- The upper skin of an aircraft's centre wing, 1,330 mm across. With a lower skin and a strip in each edge it forms a closed box that resists twisting.
- Section: NACA four-digit, chord 290 mm, 14% thick, 3% camber at 40% of the chord, widened evenly from the nose to a trailing edge 2.6 mm thick. Distances below run aft from the nose.
- The nose strip's cap ends at 3.8 mm and the rear strip's bead starts at 287.7 mm. The skin lies flush between them; the outer faces of all three lie 0.12 mm outside the section.
- It is bonded to foam, ribs and strips.
- M6 bolts with 10 mm heads go in from above: at x = ±70, 78 and 214 mm aft; and at x = ±596 and ±628, 108 and 188 mm aft. Rubber caps for 12 mm holes close the outer eight; a fairing covers the inner four.
- Load: 145 N·m of twist between a boom at x = 612 and the pod. The box may turn 1° at most.
- Outdoors, in rain. 40 a year.

Stiffness decides this skin. The section encloses about 8,100 mm², so 145 N·m makes a shear flow of 9 N/mm. In 0.5 mm aluminium that is 18 MPa, far below yield, and the box turns about 0.7° between boom and pod. Formed plastic of twice the thickness would turn more than 4°.

The 6061-T6 sheet is cut by laser and rolled to the section. It runs in one piece from end to end, so no joint interrupts the shear. The foam under it keeps so thin a sheet from buckling.

Its edges stop at 4 and 287.5 mm, a glue line short of the strips, which cover them. Twelve 12 mm holes let the bolts' heads pass, and the outer eight take the rubber caps. They are drilled in a jig after rolling, so that the outer eight meet the spars' holes, and the inner four those of the fittings that hang the pod. The skin is anodised before bonding and painted.

The model, in CadQuery:

```python
"""Centre upper skin. The upper (1) or lower (-1) skin.

x runs along the span, y aft and z up. y = 0 lies 128 mm aft of the nose, and z = 0 on the chord line.
"""

import math
import cadquery as cq

PORT, STARBOARD = 1, -1
RIM = 0.12  # the skin's outer face lies this far outside the section
LONGERON_X = 70
POD_BOLT_Y = (-50, 86)  # posts under the wing
CAP_HOLE = 12
NOSE_Y = -128
CHORD = 290
WING_THICK, WING_CAMBER, EDGE = 0.14, 0.03, 1.3  # shares of the chord; half thickness of the trailing edge
CENTRE_SKIN = 0.5
NOSE_STRIP = (4, 12)
EDGE_BEAD = 2.5
CENTRE_HALF = 665
SPAR_Y = -20
REAR_SPAR_Y = 60
BOOM_BOLT_X = 16  # each side of a boom's middle
BOOM_X = 612


def foil_point(s, inset=0):
    """y and z at the share s of the chord, on the upper face of a NACA four-digit section."""
    def outside(s):
        half = 5 * WING_THICK * (0.2969 * math.sqrt(s) - 0.126 * s - 0.3516 * s**2 + 0.2843 * s**3 - 0.1036 * s**4)
        mean = WING_CAMBER * (1 - ((s - 0.4) / (0.4 if s < 0.4 else 0.6)) ** 2)
        return cq.Vector(NOSE_Y + s * CHORD, (mean + half) * CHORD + EDGE * s)
    along = (outside(s + 1e-6) - outside(s)).normalized()
    point = outside(s) + cq.Vector(along.y, -along.x) * inset
    return point.x, point.y


def centre_skin_side(inset):
    """Points along one face of the skin, from the nose strip to the trailing edge's bead."""
    first = math.sqrt(NOSE_STRIP[0] / CHORD)
    last = math.sqrt((CHORD - EDGE_BEAD) / CHORD)
    return [foil_point((first + (last - first) * k / 14) ** 2, inset - RIM) for k in range(15)]


POST_AT = [(x, y) for x in (LONGERON_X, -LONGERON_X) for y in POD_BOLT_Y]
BOLT_X = [side * (BOOM_X + x) for side in (PORT, STARBOARD) for x in (-BOOM_BOLT_X, BOOM_BOLT_X)]
WING_BOLT_AT = [*POST_AT, *((x, y) for x in BOLT_X for y in (SPAR_Y, REAR_SPAR_Y))]

outer = centre_skin_side(0)
inner = centre_skin_side(CENTRE_SKIN)
knots = [float(k) for k in range(15)]

skin = (
    cq.Workplane("YZ", origin=(-CENTRE_HALF, 0, 0))
    .spline(outer, parameters=knots)
    .moveTo(*outer[0])
    .lineTo(*inner[0])
    .spline(inner[1:], parameters=knots, includeCurrent=True)
    .lineTo(*outer[-1])
    .wire()
    .extrude(2 * CENTRE_HALF)
)

for x, y in WING_BOLT_AT:
    skin = skin.cut(cq.Solid.makeCylinder(CAP_HOLE / 2, 24, cq.Vector(x, y, 34), cq.Vector(0, 0, -1)))

result = skin
```
